Inside a dry tube of 172 mm bore, electronics must be carried between an end cap and a metal disc 340 mm away, each with two M5 threads 36 apart and 26 above the tube's axis. From the cap's face, two boards go on top on M3 press-in standoffs (hole patterns 100 × 80 centred at 105 and 120 × 80 at 240), and three modules hang below on M4 screws: 0.09 kg at 50 (two screws, 56 apart across), 0.9 kg at 145 (100 × 44) and 1.9 kg at 268 (two, 40 apart across). Four 12 mm hexagon pillars run the full length at ±67 across and ±38 up; leads cross between top and underside and also rise close to the cap, landings reach 3 g, and five are built a year.

Boards above and heavy modules below suggest a tray on the tube's axis, where the bore is widest. It is one piece of 3 mm 5052, laser cut and folded, light and easy to bend.

The tray is 152 mm wide with 22 mm lips turned down. The lips stiffen it and end above the lower pillars. At 3 g the modules' 85 N, taken at mid-length, bends it with 7.2 Nm, or about 9 MPa at the lips' edges.

A tab, 60 mm wide and 40 high, is folded up at each end for the M5 screws. The full-width tray stops 22 mm short of both ends, so leads from the cap can rise past the narrow neck to the boards. The neck at the disc's end carries 56 N at 3 g: 56 × 22 / 90 mm³ gives 14 MPa. Four 12 mm holes take grommets for leads that cross farther along. The standoffs are pressed into 4.2 mm holes, which are drilled for a close fit.

CAD program (build123d, mm):

```python
"""Chassis. A tray with its top at z = 0, lips down each side and a tab up at each end. It spans from the cap, at x = 0, to the disc."""

from build123d import *

CHASSIS_T, CHASSIS_L, CHASSIS_HALF, CHASSIS_LIP, ALU_BEND = 3, 340, 76, 22, 4
TAB_HALF, TAB_H, TAB_SCREW_Y, TAB_SCREW_Z, TAB_SETBACK = 30, 40, 18, 26, 22
BOARD_W = 90
BOARD_HOLE_IN = 5
CONTROL_X, CONTROL_L, AMPLIFIER_X, AMPLIFIER_L = 105, 110, 240, 130
MODEM = (50, (44, 70, 20), 4, (0, 56))
STORE = (145, (135, 96, 48), 4, (100, 44))
TRANSFORMER = (268, (100, 100, 48), 4, (0, 40))
WIRE_HOLE = 12
WIRE_HOLES = [(40, -53), (222, -53), (305, 53), (305, -53)]
CLEAR = {3: 3.4, 4: 4.5, 5: 5.5, 6: 6.6, 8: 9, 10: 11, 12: 13.5, 16: 17}
STANDOFF_D = 4.2


def facing(origin, direction):
    return Plane(origin, z_dir=direction).location


def corners(x, y):
    return [(-x, -y), (x, -y), (-x, y), (x, y)]


def folded(points, radius, thickness, plane):
    """The section of a folded sheet, from the corners of its middle line."""
    with BuildSketch(plane) as section:
        with BuildLine():
            FilletPolyline(*points, radius=radius + thickness / 2)
        trace(line_width=thickness)
    return section.sketch


TAB_HOLES = [(way * TAB_SCREW_Y, TAB_SCREW_Z) for way in (-1, 1)]


def unit_holes(unit):
    along, across = unit[3]
    return sorted(set(corners(along / 2, across / 2)))


UNIT_SCREWS = [(unit[0] + x, y) for unit in (MODEM, STORE, TRANSFORMER) for x, y in unit_holes(unit)]


def board_holes(length):
    return corners(length / 2 - BOARD_HOLE_IN, BOARD_W / 2 - BOARD_HOLE_IN)


STANDOFFS = [(middle + x, y) for middle, length in ((CONTROL_X, CONTROL_L), (AMPLIFIER_X, AMPLIFIER_L)) for x, y in board_holes(length)]

half = CHASSIS_T / 2
with BuildPart() as chassis:
    extrude(folded([(half - CHASSIS_HALF, -CHASSIS_LIP), (half - CHASSIS_HALF, -half), (CHASSIS_HALF - half, -half), (CHASSIS_HALF - half, -CHASSIS_LIP)],
                   ALU_BEND, CHASSIS_T, Plane.YZ.offset(CHASSIS_L / 2)), CHASSIS_L / 2 - TAB_SETBACK, both=True)
    extrude(folded([(half, TAB_H), (half, -half), (CHASSIS_L - half, -half), (CHASSIS_L - half, TAB_H)], ALU_BEND, CHASSIS_T, Plane.XZ), TAB_HALF, both=True)
    for diameter, places in ((STANDOFF_D, STANDOFFS), (CLEAR[4], UNIT_SCREWS), (WIRE_HOLE, WIRE_HOLES)):
        with Locations(*places):
            Hole(diameter / 2, 2 * CHASSIS_T)
    with Locations(*[facing((CHASSIS_L / 2, y, z), (1, 0, 0)) for y, z in TAB_HOLES]):
        Hole(CLEAR[5] / 2, CHASSIS_L)

result = chassis.part
```
